- Backs up a thin drone arm from inside, near its outer end, where it is both pierced and clamped.
- Arm: 27.175 mm bore, 0.7 mm wall; its open outer end is the datum, and distances run inward.
- At 122 mm: a 13 mm hole in either side for leads, edged by a grommet.
- At 95 mm: a clamp 8 mm thick, drawn down by two screws of about 1,000 N each. A 3 mm pin comes up through it from below.
- Inside, four 3.2 mm power leads, two signal leads and a lamp pair must pass.
- Bending moment at the lead holes: 9.4 N m on a hard landing.
- 80 a year.

Two weak places lie 27 mm apart, so one short tube can back both. I saw it from 6061 pipe, 26.9 mm outside with a 1.2 mm wall, and drill it in a jig. It slides in from the arm's open end with 0.14 mm all round for epoxy, and brings the wall to 1.9 mm.

It is 54 mm long, from 86 to 140 mm inside the arm's end. That covers the whole clamp with 5 mm to spare and runs 11.5 mm past the lead holes on the hub side, where the bending moment grows. The 24.5 mm bore leaves ample room for the leads.

Its holes match the arm's: 13 mm through both sides and 3.1 mm below for the pin. The pin passes through both walls, so it bears on 1.9 mm of metal instead of 0.7.

CAD program (CadQuery, mm):

```python
"""Arm liner, where it sits in the arm: x runs outward, the arm's open outer end lies at x = 530, and the pin comes from -z."""

import cadquery as cq

DOWEL = 3
POD_AT = 480
POD_CLAMPS = (-45, 45)
LINER_D, LINER_WALL, LINER_FROM, LINER_TO = 26.9, 1.2, -90, -36  # DN20 pipe size, bonded in under the wire holes and the inner pod clamp
WIRE_HOLE = 13
WIRE_HOLE_AT = -72


def tube(d, wall, start, end, holes=()):
    """A length of tube along x; holes: (x, diameter, the way that they face)."""
    piece = (
        cq.Workplane("YZ", origin=(start, 0, 0))
        .circle(d / 2)
        .circle(d / 2 - wall)
        .extrude(end - start)
    )
    for x, size, way in holes:
        plane = cq.Plane(origin=(x, 0, 0), xDir=(1, 0, 0), normal=way)
        piece = piece.cut(cq.Workplane(plane).circle(size / 2).extrude(d))
    return piece


LINER_HOLES = [(POD_AT + POD_CLAMPS[0], DOWEL + 0.1, (0, 0, -1))] + [(POD_AT + WIRE_HOLE_AT, WIRE_HOLE, (0, s, 0)) for s in (-1, 1)]


def make_arm_liner():
    return tube(LINER_D, LINER_WALL, POD_AT + LINER_FROM, POD_AT + LINER_TO, LINER_HOLES)


result = make_arm_liner()
```
